Two posts keep a robot's lifting frame from moving sideways while it rises 60 mm. You are designing the post.

Take the mouth of its socket in the lifting frame as datum, with the frame down. The socket is a 25 mm bore that goes 30 mm up, and an M10 screw comes down through its roof. Below, the post slides in an oil-filled bronze bush with a 25 mm bore. The bush is fixed to the base and reaches from 4.5 to 36.5 mm under the datum. The chassis floor lies 123 mm under the datum. On uneven ground the base rocks on the chassis, which brings the floor under the posts up to 6 mm nearer.

With the frame up, each post takes about 1.9 kN from the side: the lift's links lean then, and the robot may be braking. Dust gets in, and nobody will grease it. The yearly need is 3,000 posts.

Raised, the frame's socket stands 64.5 mm above the bush, and that is when the side force comes. The post then bends over about 80 mm to the bush's middle: 1.9 kN x 80 mm = 152 N m. On a 25 mm round bar, with 1,534 mm3, that is about 100 MPa, which 42CrMo4 carries easily.

It is a plain bar, turned, hardened and ground to 24.96 mm, so that the bronze runs on a hard, smooth face. One diameter serves socket and bush, so it can be ground in one pass.

The length is 137 mm. At the top of the stroke the lower end still stands about 10 mm below the bush, so the whole bush bears. At the bottom it stands 16 mm off the chassis floor, and still 10 mm when the base rocks toward it.

The M10 thread is 19 mm deep and lies inside the socket, away from the highest bending. Both ends have a 0.5 mm lead-in.

The part in CadQuery (millimetres):

```python
"""Guide post. The origin is the middle of its axis and Z points up; the mouth of the socket lies at z = 38.5.
GUIDE_Z0 and GUIDE_Z1 are the heights of its ends above the ground, with the frame down."""

from math import radians, tan
import cadquery as cq

GUIDE_D = 25
GUIDE_Z0 = 48
GUIDE_Z1 = 185


def slope(angle):
    return tan(radians(angle))


PITCH = {3: 0.5, 4: 0.7, 5: 0.8, 6: 1, 8: 1.25, 10: 1.5, 12: 1.75, 16: 2}
TAP_DRILL = {3: 2.5, 4: 3.3, 5: 4.2, 6: 5, 8: 6.8, 10: 8.5, 12: 10.2, 16: 14}
LEAD_IN = 0.5
PLAY = 0.04  # off a shaft that runs or slips in its bore


def drill_depth(size, depth):
    """How deep the tap drill's full diameter goes under a blind thread."""
    return depth + 3 * PITCH[size]


def tapped(size, depth):
    """A blind thread from z = 0 down, and the core hole under it."""
    core, floor = TAP_DRILL[size] / 2, drill_depth(size, depth)
    return (
        cq.Workplane("XZ")
        .polyline([(0, 1), (size / 2, 1), (size / 2, -depth), (core, -depth), (core, -floor), (0, -floor - core / slope(70))])
        .close()
        .revolve(360, (0, 0, 0), (0, 1, 0))
    )


def make_guide_post():
    half = (GUIDE_Z1 - GUIDE_Z0) / 2
    return (
        cq.Workplane("XY")
        .circle((GUIDE_D - PLAY) / 2)
        .extrude(half, both=True)
        .edges("%CIRCLE")
        .chamfer(LEAD_IN)
        .cut(tapped(10, 19).translate((0, 0, half)))
    )


result = make_guide_post()
```
